A drone's tail control surface is a thin wedge, 657 mm long, that swings 25° each way about a 5 mm metal rod; four of these parts hold its skins apart and fix them to the rod. From the rod's axis, the outside of the flat lower skin is 7 mm below, the upper one about 6 mm above, and they meet 75 mm behind. Both skins are of 0.5 mm polycarbonate. A 1.5 mm web runs the length of the surface, 8 mm behind the axis, and an edge strip begins at 62 mm. The fixed panel's web stands 9 mm ahead of the axis and must not be touched. At 100 km/h each part carries about 6 N. Two surfaces an aircraft make 480 a year.

Six newtons ask for very little, and 480 flat parts a year suit a CNC router. I use 2 mm polycarbonate, the same plastic as the skins, so one adhesive joins them. A laser would char its edges, which are the faces to be glued; a 1 mm cutter leaves them clean and fits into the slot for the web.

The outline is a wedge that leaves room for skins and glue. It stops 61 mm behind the axis, 1 mm short of the edge strip, where it is down to about 2 mm high. The nose is a 10.4 mm round about the axis, so it keeps nearly 4 mm from the fixed web at every angle.

The bore is 5.2 mm, which leaves 0.1 mm all round for the glue to the rod, with 2.6 mm of plastic about it. A slot 1.8 mm wide, open at the top, takes the web. It goes down to the height of the axis, so web and rib each give up part of their depth and lock together.

CAD program (build123d, mm):

```python
"""Ruddervator rib."""

import math
from functools import cache
from build123d import *

X = Vector(1, 0, 0)
CUT = Mode.SUBTRACT
SIDES = (1, -1)  # upper, lower
CHORD = 430
INCIDENCE = 2
SKIN = 0.5
EDGE_GAP = 0.1
FLAT = math.tan(math.radians(INCIDENCE))
WING_FOIL = {1: ((0, 0), (0, 0.045), (0.13, 0.125), (0.4, 0.6 * 0.21), (0.72, 0.28 * 0.21)),
             -1: ((0, 0), (0, 0.018), (0.03, 0.03), (0.09, 0.91 * FLAT), (0.2, 0.8 * FLAT))}
TAIL_FOIL = dict.fromkeys(SIDES, ((0, 0), (0, 0.03), (0.05, 0.06), (0.15, 0.85 * 0.08), (0.26, 0.74 * 0.08)))
CENTRE_HALF = 580
INSERT = 140
OUTER = 1740
TIP_BACK = 15
TIP_CHORD = 250
CURVE = (380, 1030)  # between these the outer panel's edges sweep round into its taper
TAIL_CHORD = 300
TAIL_LONG = 710
PANELS = {"centre": (WING_FOIL, -CENTRE_HALF, CENTRE_HALF, CHORD),  # aerofoil, from, to, root chord
          "insert": (WING_FOIL, -INSERT / 2, INSERT / 2, CHORD),
          "outer": (WING_FOIL, 0, OUTER, CHORD),
          "tail": (TAIL_FOIL, 0, TAIL_LONG, TAIL_CHORD)}
HINGES = {"outer": (CURVE[1], 1655, 0.76), "tail": (25, TAIL_LONG - 25, 0.75)}  # from, to, share of the chord
HINGE_HIGH = 7
HINGE_D = 5
FLAP_RIB = 2
FLAP_WEB = 1.5
FLAP_WEB_Y = 8
LINK_PLAY = 0.03
ARM = 26
WIRE = 3


def point(frame, *at):
    return (frame * Pos(*at)).position


def plate(sketch, thick):
    """A flat piece, centred on its own XY plane."""
    with BuildPart() as flat:
        extrude(sketch, amount=thick / 2, both=True)
    return flat.part


def station(panel, x):
    """Leading edge and chord at x."""
    if panel != "outer":
        return 0, PANELS[panel][3]
    start, end = CURVE
    taper = ((min(max(x, start), end) - start) ** 2 / (2 * (end - start)) + max(x - end, 0)) / (OUTER - (start + end) / 2)
    return TIP_BACK * taper, CHORD - (CHORD - TIP_CHORD) * taper


def contour(panel, face, x, inset=0):
    """Points of the upper (1) or lower (-1) side from the leading to the trailing edge."""
    (lead, chord), edge = station(panel, x), SKIN + EDGE_GAP
    poles = [Vector(x, lead + u * chord, face * (h * chord + edge * bool(h))) for u, h in PANELS[panel][0][face]]
    spots = []
    for t in (k / 16 for k in range(17)):
        row = poles
        while len(row) > 2:
            row = [a + (b - a) * t for a, b in zip(row, row[1:])]
        way = (row[1] - row[0]).normalized()
        spots.append(row[0] + (row[1] - row[0]) * t + way.cross(X) * face * inset)
    return [*spots, Vector(x, lead + chord, face * (edge - inset / way.Y))]


def height(spots, y):
    a, b = next((a, b) for a, b in zip(spots, spots[1:]) if y <= b.Y)
    return a.Z + (b.Z - a.Z) * (y - a.Y) / (b.Y - a.Y)


def ending(spots, y):
    """A contour that stops at y."""
    if y > spots[-2].Y + 0.5:
        return [*spots[:-1], spots[-2] + (spots[-1] - spots[-2]) * ((y - spots[-2].Y) / (spots[-1].Y - spots[-2].Y))]
    return [*(p for p in spots if p.Y < y - 0.5), Vector(spots[0].X, y, height(spots, y))]


def rear_plane(panel, face):
    """The flat rear part of a side: origin over the hinge's inner end, x along the hinge, z up."""
    start, end, share = HINGES[panel]
    a, b = (ending(contour(panel, face, x), station(panel, x)[0] + share * station(panel, x)[1])[-1] for x in (start, end))
    return Plane(a, x_dir=b - a, z_dir=(b - a).cross(contour(panel, face, start)[-1] - a)), (b - a).length


@cache
def hinge(panel):
    """The hinge's frame in its panel, and its length."""
    plane, long = rear_plane(panel, -1)
    return plane.offset(HINGE_HIGH).location, round(long)


def flap_top(panel, x, y):
    """Height of the upper side above the hinge."""
    top = Plane(hinge(panel)[0].inverse() * rear_plane(panel, 1)[0].location)
    return top.origin.Z - ((x - top.origin.X) * top.z_dir.X + (y - top.origin.Y) * top.z_dir.Y) / top.z_dir.Z


def flap_chord(panel, x):
    a, b = (point(hinge(panel)[0].inverse(), contour(panel, -1, at)[-1]) for at in HINGES[panel][:2])
    return a.Y + (b.Y - a.Y) * (x - a.X) / (b.X - a.X)


panel = "tail"
x = 0
horn = False

low, end = SKIN + 0.1 - HINGE_HIGH, flap_chord(panel, x) - 14
with BuildSketch() as rib:
    Polygon((0, low), (end, low), *[(y, flap_top(panel, x + 1, y) - SKIN - 0.13) for y in (end, 0)], align=None)
    Circle(5.2)
    if horn:
        Polygon((6, low + 1), (6, low - 3), (-3, 2 - ARM), (3, -2 - ARM), (23, low - 3), (23, low + 1), align=None)
        with Locations((0, -ARM)):
            Circle(4)
            Circle((WIRE + LINK_PLAY) / 2, mode=CUT)
    Circle(HINGE_D / 2 + 0.1, mode=CUT)
    with Locations((FLAP_WEB_Y, 0)):
        Rectangle(FLAP_WEB + 0.3, 20, align=(Align.CENTER, Align.MIN), mode=CUT)

result = plate(rib.sketch, FLAP_RIB)
```
